Lift-out bed against which a pump's rollers squeeze a tube. Origin: rotor axis, mid-width, y up, mm.

- Three rollers, 24 wide, reach radius 26; closed gap 4. One must always pinch.
- Plates 28 apart, 96 wide, top y 46. Their guide ribs, 2.8 high and 2.5 thick, start at y 19.5, have outer faces at x ±34.2 and flare 20° outward from y 3.93 down to seats ending at y −4.5.
- Tube, 9.6 to 14.4 outside, leaves both sides 28° downward through (±48, −6.4).
- Two 6 mm camshafts at (±39, 30.5). Levers, 4 thick, 28 long, rest 50° below horizontal, pointing outward, and swing up 160°; both ends need stops.
- Tube clamps, 2 × 22.6, slide vertically at x ±43.3 to 45.3, top edge y 12, travel −1.5 to +5.5. Two 4.4 mm springs each, x ±40.9, z ±3.6, y 6 to 20. Stop pins, 2.5 mm, at (±37.3, 9.5).

The tube pushes up with 200 N, pulsing. Detergent, alcohol. 1,500 yearly.

So many slots and guides in one piece mean moulding, here in PPS with 40 % glass for stiffness and the cleaners. The camshaft and pin bores are reamed afterwards.

The track has a 30 mm radius and stays concentric over 130°, 10° more than the rollers' pitch, then flares out at 8 mm radius to let the tube in gently. The bed is 27.6 mm wide, 0.2 mm clear of each plate, with 1.2 mm chamfers to lead it in.

A leg on each side wedges onto the 20° seat, which stops the bed knocking sideways. The wedges try to peel the legs off the track, so the roots have 3 mm radii.

Each leg has an arched tunnel for the tube, and outside it a spring well with pips and a groove for the clamp. Slanted slot floors stop the levers at both ends. Both faces are cored to a 3 mm middle web with 2 mm ribs, to keep the walls even.

CAD program (CadQuery, mm):

```python
"""Bed."""

import cadquery as cq
from math import cos, radians, sin, sqrt, tan

GAP = 28
HEAD_W = 96
HEAD_TOP = 46
CROWN_R = 130
SHOULDER_R = 16
SIDE = HEAD_W / 2
SPLIT = -4.5
WALL, RIB, CORNER_R, DRAFT, PLAY = 3, 2, 0.8, 0.6, 0.2
TRACK_R = 30
FLARE_R = 8
EAVE = 8
BED_W, BED_RIBS = GAP - 2 * PLAY, 16
PIVOT, LEVER_REST, LEVER_SWING = (39, 30.5), -50, 160
LEVER_L, LEVER_W, LEVER_ROOT, LEVER_T, HUB_D, SLOT_X = 28, 3.5, 6, 4, 10, 19
CAMSHAFT_D = 6
LEG_X = 34.5
WEDGE_Y = 3
WEDGE_ANGLE = 20
ROOT_R, ARCH_TOP, WELL_R = 3, EAVE + 0.5, 2  # the wedges peel the legs off the track, so their roots are rounded
GUIDE_TOP = 19.5
REBATE = (5.5, 3)
LEAD_IN = 1.2
JAW_X = 43.3
JAW_T = 2
JAW_W = 22.6
JAW_TOP = 12
JAW_PLAY = 0.4
MOUTH_W = 20
MOUTH_TOP = 11.5
GABLE = (13.5, 21, 1.2)
WELL_X = 36
WELL_TOP = 20
STOP_PIN = (37.3, 9.5)
STOP_D = 2.5
JAW_TRAVEL = (-1.5, 5.5)
SPRING_X = 40.9
SPRING_ZS = (-3.6, 3.6)
PIP = (2.8, 4)

# centres of the arcs in the bed's outline
CROWN_Y = HEAD_TOP - CROWN_R
SHOULDER_X = SIDE - SHOULDER_R
SHOULDER_Y = CROWN_Y + sqrt((CROWN_R - SHOULDER_R) ** 2 - SHOULDER_X ** 2)
FLARE_Y = EAVE + FLARE_R
FLARE_X = sqrt((TRACK_R + FLARE_R) ** 2 - FLARE_Y ** 2)
ROOT_X = LEG_X - ROOT_R
ROOT_Y = FLARE_Y - sqrt((FLARE_R + ROOT_R) ** 2 - (FLARE_X - ROOT_X) ** 2)


def under_bed(x=0):
    """A workplane on the bed's underside, looking up."""
    return cq.Workplane(cq.Plane((x, SPLIT, 0), (1, 0, 0), (0, 1, 0)))


def wedge_x(y):
    """The slanted inner face of the bed's leg at that height."""
    return LEG_X + (WEDGE_Y - y) * tan(radians(WEDGE_ANGLE))


def bed_profile(inset=0, legs=False):
    """Outline of the arched track, optionally inset or with its legs."""
    side, eave = SIDE - inset, EAVE + inset
    bottom = SPLIT if legs else eave
    k = (CROWN_R - inset) / (CROWN_R - SHOULDER_R)
    crown_x, crown_y = SHOULDER_X * k, CROWN_Y + (SHOULDER_Y - CROWN_Y) * k
    k = (TRACK_R + inset) / (TRACK_R + FLARE_R)
    track_x, track_y = FLARE_X * k, FLARE_Y * k

    profile = (
        cq.Workplane("XY")
        .moveTo(side, bottom)
        .lineTo(side, SHOULDER_Y)
        .tangentArcPoint((crown_x, crown_y), relative=False)
        .tangentArcPoint((-crown_x, crown_y), relative=False)
        .tangentArcPoint((-side, SHOULDER_Y), relative=False)
        .lineTo(-side, bottom)
    )
    if not legs:
        return (
            profile.lineTo(-FLARE_X, eave)
            .tangentArcPoint((-track_x, track_y), relative=False)
            .tangentArcPoint((track_x, track_y), relative=False)
            .tangentArcPoint((FLARE_X, eave), relative=False)
            .close()
        )

    k = FLARE_R / (FLARE_R + ROOT_R)
    root_x, root_y = FLARE_X + (ROOT_X - FLARE_X) * k, FLARE_Y + (ROOT_Y - FLARE_Y) * k
    return (
        profile.lineTo(-wedge_x(SPLIT), SPLIT)
        .lineTo(-LEG_X, WEDGE_Y)
        .lineTo(-LEG_X, ROOT_Y)
        .tangentArcPoint((-root_x, root_y), relative=False)
        .tangentArcPoint((-track_x, track_y), relative=False)
        .tangentArcPoint((track_x, track_y), relative=False)
        .tangentArcPoint((root_x, root_y), relative=False)
        .tangentArcPoint((LEG_X, ROOT_Y), relative=False)
        .lineTo(LEG_X, WEDGE_Y)
        .lineTo(wedge_x(SPLIT), SPLIT)
        .close()
    )


def bed_coring():
    """Pockets in one face of the bed: down to a middle web, but shallower beside the lever slots"""
    half = BED_W / 2
    field = cq.Workplane("XY").box(SIDE, HEAD_TOP, 2 * GAP, centered=(False, False, True)).translate((0, EAVE + 5, 0))
    ribs = cq.Workplane("XY").rarray(BED_RIBS, 1, 3, 1).rect(RIB, 2 * HEAD_TOP).extrude(GAP, both=True)
    hub_w = CAMSHAFT_D + 2 * RIB
    hub = (
        cq.Workplane("XY", origin=(PIVOT[0], PIVOT[1], 0))
        .transformed(rotate=(0, 0, LEVER_REST + 90))
        .center(5, 0)
        .slot2D(10 + hub_w, hub_w)
        .extrude(GAP, both=True)
    )
    well = (
        cq.Workplane("XY")
        .box(SIDE, WELL_TOP, 2 * GAP, centered=(False, False, True))
        .translate((WELL_X - WALL, RIB, 0))
    )
    section = bed_profile(WALL).extrude(-half).intersect(field).cut(ribs).cut(hub).cut(well)
    coring = (
        section.faces("<Z").wires().toPending()
        .offset2D(-CORNER_R)
        .offset2D(CORNER_R)
        .extrude((BED_W - WALL) / 2, combine=False, taper=DRAFT)
    )
    # jacket round the lever slot
    jacket = (
        cq.Workplane("XY")
        .polyline([(BED_RIBS, 40), (29.5, 37.5), (31, 32), (31, 27.5), (36.5, WELL_TOP),
                   (SIDE, WELL_TOP), (SIDE, HEAD_TOP), (BED_RIBS, HEAD_TOP)])
        .close()
        .extrude(LEVER_T / 2 + 2.5, both=True)
    )
    # rebate for the plate's guide
    rebate = (
        cq.Workplane("XY")
        .box(REBATE[0], GUIDE_TOP + 1 - WEDGE_Y, REBATE[1], centered=False)
        .translate((LEG_X - REBATE[0], WEDGE_Y, -half))
    )
    return coring.cut(jacket).union(rebate).mirror("YZ", union=True)


def bed_draft():
    return under_bed().rect(HEAD_W, 2 * GAP).extrude(60, taper=DRAFT)


def tunnels():
    """Arched ways for the hose through the legs, under the track's flare"""
    x0, x1 = LEG_X - ROOT_R, WELL_X + WELL_R
    return (
        under_bed((x0 + x1) / 2)
        .rect(x1 - x0, MOUTH_W)
        .extrude(ARCH_TOP - SPLIT, taper=DRAFT)
        .edges(">Y and |X")
        .fillet(ROOT_R)
        .cut(bed_profile().extrude(GAP, both=True))
        .mirror("YZ", union=True)
    )


def retainer_guides():
    """From the tunnel outward: spring well, groove for the blade, and mouth."""
    x0, x1 = WELL_X - PLAY, JAW_X + 2 * JAW_PLAY
    section = cq.Sketch().rect(x1 - x0, MOUTH_W).vertices("<X").fillet(WELL_R)
    well = under_bed((x0 + x1) / 2).placeSketch(section).extrude(WELL_TOP - SPLIT, taper=DRAFT)
    groove = (
        under_bed(JAW_X + JAW_T / 2)
        .rect(JAW_T + 2 * JAW_PLAY, JAW_W + 2 * JAW_PLAY)
        .extrude(JAW_TOP + JAW_TRAVEL[1] - SPLIT, taper=DRAFT)
    )
    mouth = (
        under_bed((JAW_X + SIDE + 1) / 2)
        .rect(SIDE + 1 - JAW_X, MOUTH_W)
        .extrude(MOUTH_TOP - SPLIT, taper=DRAFT)
    )
    # pips that centre the springs
    pips = (
        cq.Workplane(cq.Plane((0, WELL_TOP, 0), (1, 0, 0), (0, -1, 0)))
        .pushPoints([(SPRING_X, z) for z in SPRING_ZS])
        .circle(PIP[0] / 2)
        .extrude(PIP[1], taper=DRAFT)
    )
    return well.union(groove).union(mouth).cut(pips).mirror("YZ", union=True)


def gables():
    """The pointed recess over each mouth."""
    half, (shoulder, peak, deep) = MOUTH_W / 2 - 0.3, GABLE
    normal = (cos(radians(DRAFT)), -sin(radians(DRAFT)), 0)
    return (
        cq.Workplane(cq.Plane((SIDE - deep, 0, 0), (0, 0, -1), normal))
        .polyline([(-half, EAVE), (half, EAVE), (half - 0.1, shoulder), (0, peak), (0.1 - half, shoulder)])
        .close()
        .extrude(2 * deep)
        .mirror("YZ", union=True)
    )


def lever_slots():
    """Their slanted floors stop the levers at both ends of the swing."""
    swing = cq.Location((0, 0, 0), (0, 0, 1), LEVER_SWING)
    raised = [(swing * cq.Location((x, y, 0))).toTuple()[0][:2]
              for x, y in ((LEVER_L, LEVER_W / 2), (0, LEVER_ROOT - LEVER_W / 2))]
    sweep = (
        cq.Workplane("XY", origin=(PIVOT[0], PIVOT[1], 0))
        .transformed(rotate=(0, 0, LEVER_REST))
        .polyline([*raised, (0, -LEVER_W / 2), (LEVER_L, -LEVER_W / 2), (LEVER_L, 30), (-LEVER_L, 30)])
        .close()
        .extrude(LEVER_T, both=True)
    )
    hub = (
        cq.Workplane("XY", origin=(PIVOT[0], PIVOT[1] + 10, 0))
        .slot2D(20 + HUB_D + 2, HUB_D + 2, 90)
        .extrude(LEVER_T, both=True)
    )
    # the shallow end follows the crown
    shallow = (
        cq.Workplane("XY", origin=(SLOT_X, HEAD_TOP - 4, 0))
        .transformed(rotate=(0, 0, -11))
        .center(0, 5)
        .rect(SIDE, 10)
        .extrude(LEVER_T, both=True)
    )
    envelope = (
        cq.Workplane(cq.Plane((SLOT_X + 20, HEAD_TOP, 0), (1, 0, 0), (0, -1, 0)))
        .slot2D(40, LEVER_T + 0.9)
        .extrude(35, taper=DRAFT)
    )
    return sweep.union(hub).union(shallow).intersect(envelope).mirror("YZ", union=True)


def bed_blank():
    """The arched track, with a leg on each side that wedges onto the plates' seats."""
    half = BED_W / 2
    # feet and track lead the bed in between the plates
    bed = (
        bed_profile(legs=True)
        .extrude(half, both=True)
        .intersect(bed_draft())
        .edges("<Y and |X")
        .chamfer(LEAD_IN)
    )
    for side in (1, -1):
        cone = cq.Solid.makeCone(
            TRACK_R - LEAD_IN, TRACK_R + LEAD_IN, 2 * LEAD_IN,
            pnt=cq.Vector(0, 0, side * (half - 2 * LEAD_IN)), dir=cq.Vector(0, 0, side),
        )
        bed = bed.cut(cq.Workplane(obj=cone))
    coring = bed_coring()
    return (
        bed.cut(tunnels())
        .cut(retainer_guides())
        .cut(gables())
        .cut(lever_slots())
        .cut(coring)
        .cut(coring.rotate((0, 0, 0), (0, 1, 0), 180))
    )


bed = bed_blank()
for (x, y), d in ((PIVOT, CAMSHAFT_D), (STOP_PIN, STOP_D)):
    bed = bed.cut(cq.Workplane("XY").pushPoints([(x, y), (-x, y)]).circle(d / 2).extrude(GAP, both=True))

result = bed
```
